Each rotor of a quadcopter sits at the end of an arm. Distances run outward from the craft's centre, in mm.

- Plates above and below clamp the arm out to 53, with M3 screws at 21.57 and 46. Four arms share the centre at right angles, and should steady each other.
- The motor stands on top at 215. It has a pilot 12.9 across and 1.2 deep, and four M3 threads on a 19 circle, at 45 degrees to the arm.
- The motor's M3x8 screws come from below and may enter it by 5 at most. Their heads, 5.7 across and 1.65 high, must not stand proud.
- A cover 10 wide, for the motor's leads, is glued on top from 62 to 194.
- Thrust is 38 N at most, and the motor may rise by 4 at most.
- Crashes happen, so the arm is a spare part. 12,000 a year.

Stiffness decides the section. A solid 14 x 6 mm bar of 7075-T6 rises 38 x 162³/(3 x 71,700 x 252) = 3 mm at full thrust with its root held rigid, and 3.9 mm if only the two screws hold it. At 5 mm thick it would rise 5 mm, over the limit. The stress at the outer screw hole is 38 x 169/64.8 = 99 MPa, well below yield.

The arm is routed from sheet, which suits a flat outline and lets pad and bar be one piece. The end widens to a 23 mm pad with a 13 mm bore for the pilot. A recess 2 mm deep underneath hides the screw heads and leaves 4 mm of metal, so an M3x8 screw enters the motor by 4 mm.

The root is mitred at 45 degrees, with about 0.14 mm between neighbours, so the arms stop each other from turning. Two 7 mm holes lighten the clamped root, where the bending has largely died away.

CAD program (build123d, mm):

```python
"""Arm."""

import math
from build123d import *

M3_CLEAR = 3.2
ARM_T = 6
MOTOR_R, ARM_W = 215, 14
ARM_ROOT, ROOT_PLAY, ROOT_CORNER = 2.5, 0.1, 1  # the mitred roots butt together, and key each other
ROOT_HOLE_RS, ROOT_HOLE_D = (13, 29), 7  # lighten the clamped root, where the bending has died away
PAD_W, PAD_NECK, PAD_SIDE, PAD_TIP, PAD_TIP_W, PAD_BLEND = 23, 16, 10, 17, 9, 5
MOTOR_PCD, PAD_BORE = 19, 13  # 19 mm motor foot
RECESS_W, RECESS_R, RECESS_DEPTH = 20.5, 3.5, 2  # under the pad, for the heads of the motor's screws
STACK = 30.5  # 30.5 mm board pattern
STACK_R = STACK / math.sqrt(2)
ARM_BOLT_R = 46


def rounded_outline(corners):
    """A face through corners (x, y, radius)."""
    with BuildSketch(mode=Mode.PRIVATE) as outline:
        with BuildLine():
            Polyline(*[corner[:2] for corner in corners], close=True)
        make_face()
        for x, y, radius in corners:
            if radius:
                fillet(outline.vertices().sort_by_distance((x, y, 0))[0], radius)
    return outline.sketch


def both_sides(left):
    return left + [(x, -y, radius) for x, y, radius in reversed(left)]


def pad_recess():
    return Pos(MOTOR_R, 0) * rounded_outline(both_sides([(-RECESS_W / 2, RECESS_W / 2, RECESS_R), (RECESS_W / 2, RECESS_W / 2, RECESS_R)]))


side = [(ARM_ROOT + ROOT_PLAY, ARM_ROOT, ROOT_CORNER), (ARM_W / 2 + ROOT_PLAY, ARM_W / 2, ROOT_CORNER), (MOTOR_R - PAD_NECK, ARM_W / 2, PAD_BLEND),
        (MOTOR_R - PAD_SIDE - 1, PAD_W / 2, PAD_BLEND), (MOTOR_R + PAD_SIDE, PAD_W / 2, PAD_BLEND), (MOTOR_R + PAD_TIP, PAD_TIP_W / 2, PAD_BLEND)]
with BuildPart() as arm:
    extrude(rounded_outline(both_sides(side)), ARM_T, dir=(0, 0, 1))
    with Locations((STACK_R, 0), (ARM_BOLT_R, 0)):
        Hole(M3_CLEAR / 2)
    with Locations(*[(radius, 0) for radius in ROOT_HOLE_RS]):
        Hole(ROOT_HOLE_D / 2)
    with Locations((MOTOR_R, 0)):
        Hole(PAD_BORE / 2)
        with PolarLocations(MOTOR_PCD / 2, 4, 45):
            Hole(M3_CLEAR / 2)
    extrude(pad_recess(), RECESS_DEPTH, dir=(0, 0, 1), mode=Mode.SUBTRACT)

result = arm.part
```
